We need the long member that ties the feet together along each side of a washdown picking cell and carries the beams under its conveyors. Datum: the middle of its length, the floor, and its outer face.

- End walls stand at ±1,349 mm.
- Foot plates, 80 mm long, are centred at ±1,215 mm with their tops at 171 mm. A 20 mm spindle rises through each, centred 4 mm outside the outer face, to 220 mm at most.
- Four cross beams, 60 mm wide, rest on it at 380 mm, at −1,205, −345, 515 and 965 mm. They end 10 mm short of the outer face.
- Openings in the end walls begin 126 mm inward; keep them free.

The beams bring 2 kN in all. Two thin cables lie along the member. It is hosed daily and must drain. We build 50 a year, for left and right.

The sill has to bridge 2,430 mm between feet, give the beams a flat seat and hold no water. A closed tube would do the first two, but a leaking weld would fill it. I fold a channel from 4 mm 304 sheet, 209 mm high with 60 mm flanges, open toward the inside of the cell. It fills the height between foot plates and beams, and the lower flange carries the cables.

With all 2 kN at mid-span the moment is 2,000 × 2.43 / 4 = 1,215 N·m. The section modulus is about 74,000 mm³, so the stress is 16 MPa.

The spindles would run into the web. At each end I cut away the lower flange and the web up to 226 mm, starting 13 mm inboard of the spindle's centre. That leaves 6 mm over the highest spindle, still lets the sill stand on part of the foot plate, and drains the channel. Both ends are the same, so one piece serves both sides. Laser cutting gives the notches before folding.

The part in OpenSCAD (millimetres):

```openscad
/* Sill. */

$fn = 96;

MODULE = 1355;
BOTTOM = 165;
SKIN = 2;
PLATE = 4;
HEAVY = 6;
FRAME_FRONT = SKIN + PLATE;
FRAME_FOOT = BOTTOM + HEAVY;
SILL_TOP = 380;
SILL_FLANGE = 60;
FOOT_Y = 140;
FOOT_NOTCH = [26, 226];
half = MODULE - FRAME_FRONT;
eps = 0.1;

// A rectangle between two corners, with rounded corners.
module spanning(x0, x1, y0, y1, radius) {
    translate([x0 + radius, y0 + radius])
        offset(r = radius)
            square([x1 - x0 - 2 * radius, y1 - y0 - 2 * radius]);
}

// The section of the bent sheet, in x and z; its inside radius is the sheet's thickness.
module channel(t) {
    intersection() {
        translate([-SILL_FLANGE, FRAME_FOOT])
            square([SILL_FLANGE, SILL_TOP - FRAME_FOOT]);
        difference() {
            spanning(-2 * SILL_FLANGE, 0, FRAME_FOOT, SILL_TOP, 2 * t);
            spanning(-2 * SILL_FLANGE, -t, FRAME_FOOT + t, SILL_TOP - t, t);
        }
    }
}

difference() {
    rotate([90, 0, 0])
        linear_extrude(height = 2 * half, center = true)
            channel(PLATE);

    // room for the feet's spindles; the channel drains here
    for (s = [0, 1])
        mirror([0, s, 0])
            translate([-SILL_FLANGE - eps, 0, 0])
                rotate([90, 0, 90])
                    linear_extrude(height = SILL_FLANGE + 2 * eps)
                        spanning(MODULE - FOOT_Y - FOOT_NOTCH[0] / 2, MODULE, BOTTOM, FOOT_NOTCH[1], 4);
}
```
